The lid closes the electronics box of a floating robot and carries its main board. Datum: amidships, y aft, z from the sealing face; mm.
- Box: T-shaped, x ±134 from y 89 to 165, x ±43 on to y 242; walls 2.2. A sponge gasket runs just outside this outline.
- Box screw bosses, for 2.9 thread-forming screws: (±30,81.7), (±92,81.7), (±141.3,104), (±141.3,150), (±95,172.3), (±50.3,192), (±26,249.3).
- Board, 160 × 44, hangs with its upper face at z −9; 2.9 thread-forming screws at (±75.5,118), (±75.5,152), (0,131).
- Battery: top at z −7.5, centred at (0,190); a foam pad on it, 24 × 16, pushes up with 15 N.
- Eight lead grommets for 6 mm holes in a 2.2 wall: y 100.5, x ±9, ±27, ±45, ±63.
- Snap-in vent, 6 mm hole, (105,140).
- Splash, condensation, heat under a sunlit deck. 30,000 a year.

A lid leaks where it bows away from its gasket, and here the battery's pad pushes up in the middle of the narrow part. Four ribs, 7 mm deep, cross round the pad and carry its 15 N to the edges. They leave about 34 × 20 mm between them, so the pad bears on the flat lid.

The grommets set the thickness at 2.2 mm. The lid reaches 11 mm beyond the box's outline, over the gasket and the fourteen screws. A lip 7 mm deep fits inside the box with 0.3 mm clearance; it centres the lid and stiffens it along the seal.

Five bosses, 9 mm long, hold the board. All wiring enters through the lid, so board, grommets and vent can be fitted to it on the bench before it closes the box.

It is injection moulded in ASA, which gives the ribs, lip and bosses in one piece.

The part in build123d (millimetres):

```python
"""Box lid. Its sealing face, the brief's z = 0, lies at z = MOUNT_Z here."""

import math
from functools import cache
from build123d import *

DRAFT = 1.5
RIB = 1.4
RIB_DRAFT = 0.6
GAP = 0.3  # between neighbouring mouldings
TINY, SMALL, LARGE = 2.2, 2.9, 4.2  # ISO 7049 thread-forming screws, A4
PILOT = {TINY: 1.75, SMALL: 2.3, LARGE: 3.35}
CLEAR = {TINY: 2.5, SMALL: 3.3, LARGE: 4.6}
BOSS = {TINY: 4.8, SMALL: 6.2, LARGE: 8.4}
MOUNT_Z = 140  # the sealing face
BRIDGE_X = 134
BRIDGE_Y = (89, 165)
BOX_POD_X = 43
BOX_POD_Y = (139, 242)
BOX_R = 10
BOX_WALL = 2.2
BOX_FLANGE = 11
LID_T, LID_RIB_H, LID_RIB_X, LID_RIB_Y = 2.2, 7, 18, 11  # its lip and four ribs, which cross round the battery's pad, keep the lid flat
LID_SCREWS = [(s * x, y) for s in (1, -1) for x, y in ((30, 81.7), (92, 81.7), (141.3, 104), (141.3, 150), (95, 172.3), (50.3, 192), (26, 249.3))]
BATTERY_Y = 190
MAIN_BOARD_Y = 135
MAIN_BOARD_Z = MOUNT_Z - 9
MAIN_SCREWS = [(x, y) for x in (-75.5, 75.5) for y in (-17, 17)] + [(0, -4)]
ENTRY_Y = 100.5
ENTRY_PITCH = 18
LEADS = {"starboard motor": 2, "starboard sensor": 6, "starboard panel": 2, "controls": 5,
         "port panel": 2, "port sensor": 6, "intake motor": 2, "port motor": 2}  # ways, from starboard to port
ENTRY_X = {lead: (k - 3.5) * ENTRY_PITCH for k, lead in enumerate(LEADS)}
GROMMET_HOLE = 6
VENT, VENT_D = (105, 140), 6
UP = (Align.CENTER, Align.CENTER, Align.MIN)
DOWN = (Align.CENTER, Align.CENTER, Align.MAX)


def slope(degrees):
    return math.tan(math.radians(degrees))


def both(half):
    """A whole outline from its port half."""
    return [*half, *((-x, y, r) for x, y, r in reversed(half) if x)]


def grown(corners, grow):
    """Corners (x, y, radius), anticlockwise, with the sides between them moved out by grow."""
    points = [Vector(x, y) for x, y, _ in corners]
    pairs = list(zip(points, points[1:] + points[:1]))
    way = math.copysign(1, sum(a.cross(b).Z for a, b in pairs))
    sides = [(b - a).normalized() for a, b in pairs]
    moved = []
    for point, (_, _, r), before, after in zip(points, corners, sides[-1:] + sides, sides):
        turn = before.cross(after).Z * way
        if abs(turn) > 1e-6:
            corner = point + (before + after).cross(Vector(0, 0, way)) * (grow / (1 + before.dot(after)))
            moved.append((corner.X, corner.Y, max(r + math.copysign(1, turn) * grow, 0.5) if r else 0))
    return moved[::int(way)]


def outline(corners, grow=0):
    """A face through corners (x, y, radius), with its sides moved out by grow."""
    corners = grown(corners, grow)
    with BuildSketch() as sketch:
        Polygon(*(corner[:2] for corner in corners), align=None)
        for x, y, r in corners:
            if r:
                fillet(sketch.vertices().sort_by_distance((x, y))[0], r)
    return sketch.face()


def raised(face, base, height, draft=DRAFT):
    """The face drawn up from the height or plane base, narrowing by the draft."""
    plane = base if isinstance(base, Plane) else Plane.XY.offset(base)
    solid = Solid.extrude_taper(face, (0, 0, height), draft) if draft else Solid.extrude(face, (0, 0, height))
    return plane * solid


def sunk(face, top, depth, draft=DRAFT):
    """The face drawn down from the height or plane top, narrowing by the draft."""
    plane = top if isinstance(top, Plane) else Plane.XY.offset(top)
    return plane * raised(face, 0, depth, draft).mirror(Plane.XY)


def peg(d, height, draft=RIB_DRAFT, mode=Mode.ADD):
    """A round post or core pin at the current locations, d across there; it runs up or down by height and narrows by the draft."""
    end = d / 2 - abs(height) * slope(draft)
    if height > 0:
        Cone(d / 2, end, height, align=UP, mode=mode)
    else:
        Cone(end, d / 2, -height, align=DOWN, mode=mode)


def turned(corners):
    """The solid that a half section (radius, z) makes about the z axis."""
    return Solid.revolve(Face(Wire.make_polygon([(r, 0, z) for r, z in corners])), 360, Axis.Z)


def pilot(size, depth):
    """The cored hole of a thread-forming screw, with its lead-in; it runs up or down by depth."""
    r, way = PILOT[size] / 2 + 0.05, math.copysign(1, depth)
    return turned([(0, 0), (size / 2 + 0.15, 0), (r, 0.5 * way), (r - abs(depth) * slope(0.5), depth), (0, depth)])


def wall(start, end, base, height, thickness):
    """A straight rib between two points in plan; it stands on the height base, or hangs from it if height is negative."""
    run = Vector(end) - Vector(start)
    side = run.normalized().cross(Vector(0, 0, thickness / 2))
    plan = outline([(p.X, p.Y, 0) for p in (Vector(start) + side, Vector(end) + side, Vector(end) - side, Vector(start) - side)])
    return (raised if height > 0 else sunk)(plan, base, abs(height), RIB_DRAFT)


def at(points, z):
    return [(x, y, z) for x, y in points]


BOX_PLAN = both([(BRIDGE_X, BRIDGE_Y[0], BOX_R), (BRIDGE_X, BRIDGE_Y[1], BOX_R), (BOX_POD_X, BRIDGE_Y[1], 13), (BOX_POD_X, BOX_POD_Y[1], BOX_R)])
MAIN_BOSSES = [(-x, MAIN_BOARD_Y + y) for x, y in MAIN_SCREWS]


@cache
def make_box_lid():
    with BuildPart() as lid:
        add(raised(outline(BOX_PLAN, BOX_FLANGE), MOUNT_Z, LID_T))
        inside = [(x, y, r if r == BOX_R else 0) for x, y, r in BOX_PLAN]
        add(sunk(outline(inside, -BOX_WALL - GAP), MOUNT_Z, LID_RIB_H, 2))  # a lip pilots it in the box
        add(raised(outline(inside, -BOX_WALL - GAP - RIB), MOUNT_Z - LID_RIB_H, LID_RIB_H, RIB_DRAFT), mode=Mode.SUBTRACT)
        edge = BOX_WALL + GAP + 0.8
        ribs = [((s * LID_RIB_X, BRIDGE_Y[0] + edge), (s * LID_RIB_X, BOX_POD_Y[1] - edge)) for s in (1, -1)]
        ribs += [((edge - BOX_POD_X, BATTERY_Y + s * LID_RIB_Y), (BOX_POD_X - edge, BATTERY_Y + s * LID_RIB_Y)) for s in (1, -1)]
        add([wall(a, b, MOUNT_Z, -LID_RIB_H, RIB + 0.2) for a, b in ribs])
        with Locations(*at(MAIN_BOSSES, MAIN_BOARD_Z)):
            peg(BOSS[SMALL], MOUNT_Z - MAIN_BOARD_Z, -RIB_DRAFT)
            add(pilot(SMALL, MOUNT_Z - MAIN_BOARD_Z), mode=Mode.SUBTRACT)
        for d, points in ((CLEAR[SMALL], LID_SCREWS), (GROMMET_HOLE, [(x, ENTRY_Y) for x in ENTRY_X.values()]), (VENT_D, [VENT])):
            with Locations(*at(points, MOUNT_Z)):
                Cylinder(d / 2, LID_T, align=UP, mode=Mode.SUBTRACT)
    return lid.part


result = make_box_lid()
```
